This is the top platform of a small four-wheel robot car. It carries the arm, the electronics and the battery. Positions in mm from the car's centre, front at -x; all screws are M3.

1. Stands on six posts at (±97, ±51) and (0, ±57), its underside 49 above the floor.
2. Clears four wheels, 66 in diameter and 26 wide, centred at (±57, ±65.5), axles 33 above the floor. Stays inside the 157 width over the tyres.
3. Arm posts: x -105.8 and -72.8, y ±16.5. The arm tips them with up to 0.15 N m.
4. Controller: (18.8, -25.5), (13.7, 26.5), (-14.3, 26.5). Motor driver: x 34.8 and 71.8, y -20.5 and 16.5. Radio: (-23, 36), (19, 36). Ranger bracket: (-122, ±7).
5. Battery box, 42 x 86 and 0.12 kg, taped on at (102.5, 0).
6. Motor and sensor wires rise near (±38, ±28).
7. Pupils need spare holes and slots.
8. 300 a year.

Everything here is a hole position in one flat plane, so I laser-cut the deck from 3 mm acrylic. A change of layout then costs a new file and no tool.

The wheels decide the outline. The tyres stand higher than the deck, so I cut its sides in to 98 wide from x 16.5 to 92.5, which leaves 3.5 mm to the tyres' inner faces. Between the wheels a tab 33 wide runs out to the full 150 and carries the middle posts. The ends widen again for the corner posts, and the rounded nose and tail bring the length to 255, enough for the ranger's screws in front and the battery behind.

Screw holes are 3.2. Four slots of 14 x 5 let the wires up close to the boards. The rest of the deck gets 4 mm slots, 18 mm ports and a pattern of 3.2 holes repeated in all four quarters, so that pupils can bolt on additions at either end. At the rear they have less to choose from: the battery box covers the port, the long cross slot, the vents and the holes at x 122, and crowds those at (84.5, ±44). The holes at (114.5, ±47.5) and (108, ±59) and the outer ends of the slanted slots stay free.

CAD program (CadQuery, mm):

```python
"""Upper deck; z = 0 is its underside, 49 above the floor."""

import math

import cadquery as cq

T = 3  # extruded acrylic sheet, 2.85 to 3.15
CLEAR_D = 3.2
CORNER_R = 1.5
DECK_L, DECK_W, WAIST_W = 255, 150, 98
BAY_L, TAB_L = 185, 33  # between the wings; side tab between the wheels
NOSE_KNEE, WING_BULGE = (117.5, 50), (107, 66.5)  # points on the nose's arcs
DECK_POSTS = [(x, side * y) for x, y in ((-97, 51), (0, 57), (97, 51)) for side in (-1, 1)]
PORT_X, PORT_D = 96, 18
BUMPER_SLOT_X, BUMPER_SLOT_L, SLOT_W = 115, 64, 4
WING_SLOT = ((113.5, 39.5), (100.5, 63))
VENT_X, VENT_L, VENT_Y, VENT_PITCH = 92, 9.5, 17, 8
CROSS_Y, CROSS_L, CROSS_W, CROSS_BAR = 22.5, 20, 14, 7
TAB_SLOT_Y, TAB_SLOT_L, MID_SLOT = 49, 14, (-17.5, 16)
NOSE_HOLE = (122, 7)
SPARE_HOLES = [NOSE_HOLE, (114.5, 47.5), (108, 59), (84.5, 44), (57, 35), (57, 11), (57, 0), (7, 70.5), (4, 0)]  # in all four quarters
WIRE_SLOT, WIRE_SLOT_SIZE = (38.5, 28.4), (14, 5)
FRONT_HOLES = [(-36.5, 5), (-36.5, -5), (-32, 0), (-25.5, 0)]
WHEELBASE = 114
SERVO_OFFSET = 5.3  # from the case's middle to the output
BASE_AXIS_X = -84
BASE_X = BASE_AXIS_X - SERVO_OFFSET
ARM_POST_PITCH = 33
ARM_POSTS = [(BASE_X + i * ARM_POST_PITCH / 2, j * ARM_POST_PITCH / 2) for i in (-1, 1) for j in (-1, 1)]


def shift(point, offset):
    return (point[0] + offset[0], point[1] + offset[1])


UNO_CORNER = (21.3, -39.5)
UNO_HOLES = [(13.97, 2.54), (66.04, 7.62), (66.04, 35.56)]
DRIVER_AT = (53.3, -2)
DRIVER_HOLE = 18.5
DRIVER_HOLES = [(i * DRIVER_HOLE, j * DRIVER_HOLE) for i in (-1, 1) for j in (-1, 1)]
RADIO_AT = (-2, 45.5)
RADIO_HOLES = [(-21, -9.5), (21, -9.5)]


def quarters(points):
    return sorted({(i * x, j * y) for x, y in points for i in (-1, 1) for j in (-1, 1)})


def about(centre, points):
    return [shift(centre, point) for point in points]


def on_uno(point):
    """A point of the controller, in the car's frame."""
    return (UNO_CORNER[0] - point[1], UNO_CORNER[1] + point[0])


BOARD_SCREWS = [on_uno(p) for p in UNO_HOLES] + about(DRIVER_AT, DRIVER_HOLES) + about(RADIO_AT, RADIO_HOLES)


def deck_pattern():
    """Outline and cut-outs that both decks have."""
    knee, tip = NOSE_KNEE, (BAY_L / 2, DECK_W / 2)
    deck = (
        cq.Workplane("XY")
        .moveTo(0, -DECK_W / 2)
        .lineTo(TAB_L / 2, -DECK_W / 2)
        .lineTo(TAB_L / 2, -WAIST_W / 2)
        .lineTo(BAY_L / 2, -WAIST_W / 2)
        .lineTo(tip[0], -tip[1])
        .threePointArc((WING_BULGE[0], -WING_BULGE[1]), (knee[0], -knee[1]))
        .threePointArc((DECK_L / 2, 0), knee)
        .threePointArc(WING_BULGE, tip)
        .lineTo(BAY_L / 2, WAIST_W / 2)
        .lineTo(TAB_L / 2, WAIST_W / 2)
        .lineTo(TAB_L / 2, DECK_W / 2)
        .lineTo(0, DECK_W / 2)
        .close()
        .extrude(T)
        .mirror("YZ", union=True)
        .edges("|Z")
        .filter(lambda e: abs(e.Center().y) > DECK_W / 2 - 1 and abs(e.Center().x) > 1)
        .fillet(CORNER_R)
    )
    deck = (
        deck.pushPoints(DECK_POSTS + quarters(SPARE_HOLES) + FRONT_HOLES).circle(CLEAR_D / 2).cutBlind(T)
        .pushPoints(quarters([(PORT_X, 0)])).circle(PORT_D / 2).cutBlind(T)
        .pushPoints(quarters([(BUMPER_SLOT_X, 0)])).slot2D(BUMPER_SLOT_L, SLOT_W, 90).cutBlind(T)
    )
    (x1, y1), (x2, y2) = WING_SLOT
    wing_slot_l = math.hypot(x2 - x1, y2 - y1) + SLOT_W
    for i, j in quarters([(1, 1)]):
        angle = math.degrees(math.atan2(j * (y2 - y1), i * (x2 - x1)))
        deck = (
            deck.pushPoints([(i * (x1 + x2) / 2, j * (y1 + y2) / 2)])
            .slot2D(wing_slot_l, SLOT_W, angle)
            .cutBlind(T)
        )
    vents = quarters([(VENT_X, VENT_Y + k * VENT_PITCH) for k in range(3)])
    vents += [(-VENT_X, side * (VENT_Y + 3 * VENT_PITCH)) for side in (-1, 1)]
    crosses = quarters([(WHEELBASE / 2, CROSS_Y)])
    return (
        deck.pushPoints(vents).rect(VENT_L, SLOT_W).cutBlind(T)
        .pushPoints(crosses).rect(CROSS_L, CROSS_BAR).cutBlind(T)
        .pushPoints(crosses).rect(CROSS_BAR, CROSS_W).cutBlind(T)
        .pushPoints(quarters([(0, TAB_SLOT_Y)])).rect(TAB_SLOT_L, SLOT_W).cutBlind(T)
        .pushPoints([MID_SLOT, (MID_SLOT[0], -MID_SLOT[1])]).rect(2 * SLOT_W, SLOT_W).cutBlind(T)
    )


result = (
    deck_pattern()
    .pushPoints(quarters([WIRE_SLOT])).rect(*WIRE_SLOT_SIZE).cutBlind(T)
    .pushPoints(ARM_POSTS + BOARD_SCREWS).circle(CLEAR_D / 2).cutBlind(T)
)
```
